Turned from the front of a supply terminal, this screw drives a loose shoe against a cable and must draw it back again. Distances in mm from the shoe's front face.

- Thread: M6 × 1 in a fixed steel wall 3.05 thick; the withdrawn shoe touches this wall.
- Travel: 7.2 from there towards the cable.
- Shoe: 1 thick, hole 3.4, countersunk at 90° to 4.6 on the cable side. It doesn't turn, and nothing may project from it towards the cable.
- The shoe is already in place when the screw goes in; a tool can reach its cable side.
- Access: plastic collar, bore 6.4 at its narrowest, mouth 13.8 ahead of the withdrawn shoe. The live head must stay at least 1.7 inside.
- Driver: size 2 cross (Pozidriv, type Z) or flat blade, 3 to 4 N m; thrust 3.3 kN.
- Yearly need: 600,000.

The length follows from the travel: 3.05 mm of wall, 7.2 of stroke and 0.4 of run-out make a 10.65 mm shank. With a 1.2 mm head the screw measures 11.85 mm from its shoulder, and when open its head lies 1.85 mm inside the collar, as the pin's 0.1 mm of play is taken up in drawing the shoe back. The head, 5.6 mm across, and the 6 mm thread both pass the bore.

It is cold headed from 16MnCr5 wire with a cross recess 2.4 mm deep; a slot 1 mm deep is then cut for flat blades, shallow so that the recess keeps its flanks. The thread is rolled.

At the tip a shoulder 4.9 mm across pushes the shoe with about 340 MPa, so the screw is case-hardened, then zinc plated. Only the hollow pin, 3.2 mm thick, must be soft: it is masked against the carbon and, since the quench hardens it even so, annealed by induction before plating. Once the screw is in, the pin is spun open to 4.2 mm in the countersink. It ends 0.1 mm below the shoe's face, holds the shoe captive and leaves it free to stand still.

CAD program (CadQuery, mm):

```python
"""Clamp screw, drawn as fitted, with its pin spun open; it is made with the pin straight and 0.9 long.

Z = 0 is the shoulder, which meets the shoe's front face; the head is up.
"""

import cadquery as cq

PLAY = 0.1  # from the pin's end to the shoe's cable side
HEAD_D, HEAD_H, HEAD_R, SLOT_W = 5.6, 1.2, 0.4, 1.2
SLOT_H = 1  # shallow, to leave the recess its flanks
CROSS_L, CROSS_W, CENTRE_D = 4.3, 1, 2.4
CROSS_H, CENTRE_FOOT_D = 2.4, 1.9
THREAD_D = 6
TIP_C = 0.55
RUN_OUT = 0.4
PIN_D, PIN_BORE, RIVET_D, RIVET_BORE = 3.2, 1.2, 4.2, 2.4
SHOE_T = 1
SINK_H = 0.6
CAGE_T = 1.5
LAP_GAP = 0.05
WINDOW = 7.2  # the shoe's travel
LAPS = 2 * CAGE_T + LAP_GAP
SHANK_L = LAPS + WINDOW + RUN_OUT
SCREW_L = SHANK_L + HEAD_H

RIVET = [(0, 0), (PIN_BORE / 2, 0), (RIVET_BORE / 2, PLAY - SHOE_T), (RIVET_D / 2, PLAY - SHOE_T),
         (PIN_D / 2, SINK_H - SHOE_T), (PIN_D / 2, 0)]

shank = THREAD_D / 2
# Under the head: the thread, and the shoulder that pushes the shoe
screw = (
    cq.Workplane("XZ")
    .polyline([*RIVET, (shank - TIP_C, 0), (shank, TIP_C), (shank, SHANK_L), (HEAD_D / 2, SHANK_L),
               (HEAD_D / 2, SCREW_L), (0, SCREW_L)])
    .close()
    .revolve(360, (0, 0, 0), (0, 1, 0))
    .faces(">Z").edges().fillet(HEAD_R)
)
slot = cq.Workplane("XY", origin=(0, 0, SCREW_L)).rect(THREAD_D, SLOT_W).extrude(-SLOT_H)
screw = screw.cut(slot)

# Cross recess: a tapered centre, and four wings whose ends don't slope
foot = cq.Workplane("XY", origin=(0, 0, SCREW_L - CROSS_H))
centre = cq.Solid.makeCone(CENTRE_FOOT_D / 2, CENTRE_D / 2, CROSS_H, cq.Vector(0, 0, SCREW_L - CROSS_H))
screw = (
    screw.cut(cq.Workplane(obj=centre))
    .cut(foot.box(CROSS_L, CROSS_W, CROSS_H, centered=(True, True, False)))
    .cut(foot.box(CROSS_W, CROSS_L, CROSS_H, centered=(True, True, False)))
)

result = screw
```
